Battery, board and some small pieces of a prosthetic forearm need a common carrier behind its metal frame. From the elbow axis (x forward, y toward the body, z toward the wrist), the frame's back is at x −26, with M3 threads at (y, z) = (−2.2, 48) and (5, 88). The pack, 68 × 30 × 11, starts at z 43 on a 1 mm pad; a contact strip, 12 wide and 3 deep, meets it at z 111. There the hatch's two 5 mm snap arms hook in at y ±11. A 32 × 48 board has screws at (12.5, 125.5) and (−12.5, 166.5), with parts on its underside; beyond it goes a 24 × 14 × 8.5 capacitor. In front of both the frame is open, save for a Ø16 spring that runs along x −17.3, y −6. A spring of 3.8 mm bore pushes with 6.6 N toward the wrist at (−30, 5, 41). A release cord turns sideways at x −30, z 37. A fitter must reach a dial at y −6, z 95. The cover's inside lies at x −45 near the elbow, −36 at z 200. 25 a year.

So many seats face different ways that a mould would need slides, and 25 a year don't pay for one. The cradle is printed in PA12 powder as one piece.

A floor 2.5 mm thick lies on the frame's back, held by two sunk M3 screws, so the pack rests on a flat surface. The pocket gives the pack 0.2 mm all round. Its side walls are 1.8 mm thick and only 5.5 mm high; the pack stands out of them by 6.5 mm, where fingers can grip it. Two windows in the end wall take the hatch's snap arms.

Openings in the floor clear the parts under the board and let the fitter's pin reach the dial. Two Ø5 posts lift the board 1.5 mm off the floor. The capacitor has a tray of its own at the wrist end. At the elbow end a Ø3.4 spigot centres the spring, and an eye with a Ø2.5 hole turns the cord.

The part in CadQuery (millimetres):

```python
"""Battery cradle."""

import cadquery as cq

LOCK_Y = 1
LOCK_T = 8
PAWL_SPRING_AT = (-30, LOCK_Y + LOCK_T / 2, 20)
PAWL_WIRE = 0.6
PAWL_SPRING_OD = 5
SNAP_Y = 11
SNAP_W = 5
SNAP_X = -32.6
PLATE_BACK = -26
LOCK_Z = 44
SEAT_Z = 84
CRADLE_SCREWS = [(-2.2, LOCK_Z + 4), (5, SEAT_Z + 4)]
CORD_EYE = (-30, 37)  # turns the release cord toward the knob
CRADLE_FLOOR = 2.5
CRADLE_RIM = -34
BATTERY = (11, 30, 68)
BATTERY_Z = 43
BATTERY_END = BATTERY_Z + BATTERY[2]
CRADLE_END, BATTERY_CONTACTS = BATTERY_END + 1.8, (7, 12, 3)
RESERVE, RESERVE_X, RESERVE_Z = (8.5, 14, 24), PLATE_BACK - 1, 172.5  # the lock's capacitor
FOREARM_BOARD_Z = 146
FOREARM_BOARD_HOLES = [(-12.5, -20.5), (12.5, 20.5)]


def block(x0, x1, y0, y1, z0, z1, r=0):
    """A block, its edges along X rounded to r."""
    body = cq.Workplane("XY", origin=(x0, y0, z0)).box(x1 - x0, y1 - y0, z1 - z0, centered=False)
    return body.edges("|X").fillet(r) if r else body


floor, half, start, (x, z) = PLATE_BACK - CRADLE_FLOOR, BATTERY[1] / 2 + 0.2, BATTERY_Z - 2, CORD_EYE
_, wide, deep = BATTERY_CONTACTS

cradle = (
    block(floor, PLATE_BACK, -17, 17, start, 171, 2)
    .union(block(CRADLE_RIM, floor, -17, 17, start, CRADLE_END, 0.5))
    .union(block(floor - 3, floor, -wide / 2 - 1.6, wide / 2 + 1.6, BATTERY_END, BATTERY_END + deep + 2.4, 1))
    .union(block(floor - 1, PLATE_BACK, -RESERVE[1] / 2 - 1.7, RESERVE[1] / 2 + 1.7, RESERVE_Z - 1.9, RESERVE_Z + RESERVE[2] + 1.7, 1.5))
    .cut(block(-40, RESERVE_X, -RESERVE[1] / 2 - 0.2, RESERVE[1] / 2 + 0.2, RESERVE_Z - 0.2, RESERVE_Z + RESERVE[2] + 0.2))
    .cut(block(-40, floor, -half, half, BATTERY_Z - 0.2, BATTERY_END + 0.2))
    .cut(block(-40, floor, -wide / 2 - 0.1, wide / 2 + 0.1, BATTERY_END, BATTERY_END + deep + 0.8))  # seat of the contacts
)
for y in (-SNAP_Y, SNAP_Y):
    cradle = cradle.cut(block(SNAP_X, floor, y - SNAP_W / 2 - 0.4, y + SNAP_W / 2 + 0.4, BATTERY_END, CRADLE_END))

cradle = (
    cradle
    .cut(block(-30, -20, -13, 1, 92.5, 106, 3))  # opens on the dial
    .cut(block(-30, -20, -10, 10, 54, 80, 4))
    .cut(block(-30, -20, -12.6, 15, 129, 163.5, 1))  # for what stands under the board
    .cut(block(-30, -20, -9.5, 8, 123, 131, 1))
)

spring_peg = (
    cq.Workplane("XY", origin=(*PAWL_SPRING_AT[:2], start))
    .circle((PAWL_SPRING_OD - 2 * PAWL_WIRE - 0.4) / 2)
    .extrude(-3)
)
eye = cq.Workplane("XZ", origin=(x, 12, z)).circle(2.5 / 2).extrude(-4)
cradle = (
    cradle
    .union(spring_peg)
    .union(block(x - 3.5, x + 3.5, 12.5, 15, z - 3.5, start + 1))
    .cut(eye)
)

posts = cq.Workplane("YZ", origin=(PLATE_BACK + 1, 0, FOREARM_BOARD_Z)).pushPoints([(-y, z) for y, z in FOREARM_BOARD_HOLES])
cradle = cradle.union(posts.circle(5 / 2).extrude(-5)).cut(posts.circle(1.7 / 2).extrude(-5))

screws = cq.Plane(origin=(floor, 0, 0), xDir=(0, -1, 0), normal=(-1, 0, 0))
cradle = (
    cq.Workplane(screws)
    .add(cradle.val())
    .pushPoints([(-y, z) for y, z in CRADLE_SCREWS])
    .cskHole(3.4, 6.8, 90, depth=CRADLE_FLOOR)
)

result = cradle
```
